- Drives the rod of a double-acting air cylinder: 9.2 kN at 17.2 bar, up to 500 mm/s, 1,000 a year.
- Runs in a honed, chromed steel tube of 82.55 mm bore, with air that isn't oiled. It is the rod's rear bearing.
- Datum: the plane where it meets the front block. It meets the rear block with its other face; 31.75 mm between the two is given by the stroke.
- The rod has a 19.36 mm pilot that ends 6 mm behind the datum, then a 3/4-16 thread, which anaerobic adhesive locks and seals. A steel bush on the rod bears on the piston 0.8 mm behind the datum, over 20.2 to 27.6 mm diameter.
- Tightened to 50 N m, up to 17.5 kN of clamp; a hard landing may add 63 kN.
- Starting air enters within 28 mm radius; channels in both blocks lead it out to 37.5 mm.
- Two opposed lip seals, 3 1/4 × 2 7/8 in, 5.8 mm long.

Cast iron runs on chrome without a wear band, so three lands of the 82.45 mm outside do the guiding. Two grooves, 73 mm diameter and 6.35 mm wide, hold the seals back to back.

- Both faces are dished 0.8 mm inside 64 mm and relieved outside 70 mm. The piston lands on a ring 3 mm wide, and starting air acts at once on 88% of the rear face and 87% of the front.
- The bush's seat in the dish is 278 mm². Clamp and hard landing together give 80.5 kN / 278 mm² = 290 MPa, close to the 325 MPa the iron bears, so this seat sets the limit.
- A 19.4 mm pilot bore, and not the thread, centres the piston on the rod.
- Two 6 mm holes, 50 mm apart in the rear face, take a pin spanner.

Lands, grooves, pilot and thread are turned from bar in one chucking, so the piston runs true on the rod.

The part in build123d (millimetres):

```python
"""Piston. z = 0 is the rod side"""

import math
from build123d import *

IN = 25.4
BORE = 3.25 * IN
PISTON_T = 1.25 * IN
EDGE = 0.4  # edge break
LEAD_IN = 0.6  # chamfer at both outer rims
DRILL_POINT = 118
PISTON_FIT = 0.1
PISTON_GROOVE_D, PISTON_GROOVE_W, PISTON_LAND = 73, 0.25 * IN, 5.3
PISTON_FACE_D, PISTON_RELIEF = 70, 0.5
PISTON_DISH_D, PISTON_DISH = 64, 0.8  # it lands on a narrow ring, so that starting air acts at once on 88% of the rear face
PISTON_THREAD = 0.75 * IN
PISTON_PILOT_D, PISTON_PILOT_L, PISTON_PILOT_EDGE = 19.4, 7, 0.4
SPANNER_HOLE, SPANNER_DEPTH, SPANNER_SPACING = 6, 6, 50


def half_section(points):
    """A half section, as (radius, z), to be turned about Z."""
    with BuildSketch(Plane.XZ) as section:
        with BuildLine():
            Polyline(*points, close=True)
        make_face()
    return section.sketch


def drill_cone(d):
    return d / 2 / math.tan(math.radians(DRILL_POINT / 2))


def turned(section):
    with BuildPart() as solid:
        revolve(section, Axis.Z)
    return solid.part


def piston_face():
    """One face outward from its landing, as (radius, depth); its rim is relieved for the air."""
    r = (BORE - PISTON_FIT) / 2
    return [(PISTON_FACE_D / 2, 0), (PISTON_FACE_D / 2 + PISTON_RELIEF, PISTON_RELIEF), (r - LEAD_IN, PISTON_RELIEF), (r, PISTON_RELIEF + LEAD_IN)]


def piston_dish():
    """One face inward from its landing, as (radius, depth)."""
    return [(PISTON_DISH_D / 2, 0), (PISTON_DISH_D / 2 - PISTON_DISH, PISTON_DISH)]


def piston_pilot():
    """The bore from the rod side's dish to the thread."""
    r = PISTON_PILOT_D / 2
    return [(r + PISTON_PILOT_EDGE, PISTON_DISH), (r, PISTON_DISH + PISTON_PILOT_EDGE), (r, PISTON_PILOT_L)]


thread, rear = PISTON_THREAD / 2, PISTON_T - PISTON_DISH
face = piston_dish()[::-1] + piston_face()
inside = [(thread + EDGE, rear), (thread, rear - EDGE), (thread, PISTON_PILOT_L), *piston_pilot()[::-1]]
spanner_hole = turned(half_section([(0, 0), (SPANNER_HOLE / 2, 0), (SPANNER_HOLE / 2, -SPANNER_DEPTH), (0, -SPANNER_DEPTH - drill_cone(SPANNER_HOLE))]))
with BuildPart() as piston:
    revolve(half_section(face + [(r, PISTON_T - z) for r, z in reversed(face)] + inside), Axis.Z)
    with BuildSketch(Plane.XZ):  # seal grooves
        with Locations((PISTON_GROOVE_D / 2, PISTON_T / 2)):
            with GridLocations(0, PISTON_T - 2 * PISTON_LAND - PISTON_GROOVE_W, 1, 2):
                Rectangle(BORE - PISTON_GROOVE_D, PISTON_GROOVE_W, align=(Align.MIN, Align.CENTER))
    revolve(axis=Axis.Z, mode=Mode.SUBTRACT)
    with Locations((0, 0, rear)):
        with GridLocations(0, SPANNER_SPACING, 1, 2):
            add(spanner_hole, mode=Mode.SUBTRACT)

result = piston.part
```
